A cable chain follows a moving bridge, and this part links the two. The bridge's upright has a low shoulder at its left end. Take the upper left corner of that shoulder's rear face as zero, with x to the right, y forward and z up; from x 43 on the upright stands 66 mm higher. The upright has M4 threads at x 10 and 60, z -15. The chain's end link is 55 mm wide, from x -73 to -18; it ends at y -160, its underside is at z -23, and its two M3 screws come down at x -60.5 and -30.5, y -153. Thirteen leads, 56 mm wide side by side, must rest on the part between chain and bridge. The chain pulls with some 20 N along y and weighs down with 10 N. We build 12 a year.

The part is both a bracket and a shelf for the leads, so a bent sheet suits it better than a bar.

I use 3 mm DC01, because the chain's M3 screws need threads in it. A flat shelf, 79 mm wide, runs back 160 mm level with the shoulder's top edge and takes the 56 mm of leads. At the front a leg bends down 27 mm against the upright and takes the two M4 screws.

At the rear left the sheet steps down beside the chain to a tab 20 mm long at z -23. The tab lies under the whole width of the end link.

Under 10 N at 150 mm the shelf bends 10 x 150³ / (3 x 210 000 x 178) = 0.3 mm. It also twists a little, since the chain sits to one side; a chain notices neither. The pull of 20 N lies nearly in the plane of the sheet.

It is laser cut, bent, tapped in a jig and painted.

The part in CadQuery (millimetres):

```python
"""Y tow arm. Draws the Y chain by an arm that reaches back to its end. It steps down beside the chain to a tab under the upper run"""

import cadquery as cq

bracket_t = 3  # brackets that take threads are the thicker
post_h = 200
bridge_x0 = -214
upright_y = 176
upright_t = 12
chain_w, chain_h, chain_r, chain_moving = 55, 32, 71, 80
chain_hole = (7, 15)
y_chain_x, y_chain_y, y_chain_z = -259.5, 84, post_h + 2
y_tow_z, y_tow_x1, y_tow_leg = 335, -144, 27
m4_clear, m3_thread = 4.5, 3
y_upper = 2 * chain_r - chain_h

x, y, z = bridge_x0, upright_y - upright_t, y_chain_z + y_upper - y_tow_z
t, side, end = bracket_t, y_chain_x + chain_w / 2 - x, y_chain_y - chain_moving - y
web, bend = side + 1.5 * t, 2 * t
length = y_tow_x1 - x

arm = (
    cq.Workplane("XY")
    .moveTo(side + 3 * t, end)
    .lineTo(length, end)
    .lineTo(length, -bend)
    .lineTo(side + 3 * t, -bend)
    .close()
    .extrude(-t)
    .edges("|Z and >X and <Y")
    .fillet(5)
)

leg = (
    cq.Workplane("YZ")
    .moveTo(-10, 0)
    .lineTo(-bend, 0)
    .tangentArcPoint((0, -bend), relative=False)
    .lineTo(0, -y_tow_leg)
    .lineTo(-t, -y_tow_leg)
    .lineTo(-t, -bend)
    .tangentArcPoint((-bend, -t), relative=False)
    .lineTo(-10, -t)
    .close()
    .extrude(length)
)

tab = (
    cq.Workplane("XZ", origin=(0, end, 0))
    .moveTo(web + 10, 0)
    .lineTo(side + 3 * t, 0)
    .tangentArcPoint((side + t, -bend), relative=False)
    .lineTo(side + t, z + t)
    .tangentArcPoint((side, z), relative=False)
    .lineTo(side - chain_w, z)
    .lineTo(side - chain_w, z - t)
    .lineTo(side, z - t)
    .tangentArcPoint((side + 2 * t, z + t), relative=False)
    .lineTo(side + 2 * t, -bend)
    .tangentArcPoint((side + 3 * t, -t), relative=False)
    .lineTo(web + 10, -t)
    .close()
    .extrude(-20)
)

y_tow_holes = (
    cq.Workplane("XZ")
    .pushPoints([(10, -15), (60, -15)])
    .circle(m4_clear / 2)
    .extrude(t)
)

y_moving_holes = (
    cq.Workplane("XY", origin=(y_chain_x - x, end + chain_hole[0], z))
    .pushPoints([(-chain_hole[1], 0), (chain_hole[1], 0)])
    .circle(m3_thread / 2)
    .extrude(-t)
)

result = arm.union(leg).union(tab).cut(y_tow_holes).cut(y_moving_holes)
```
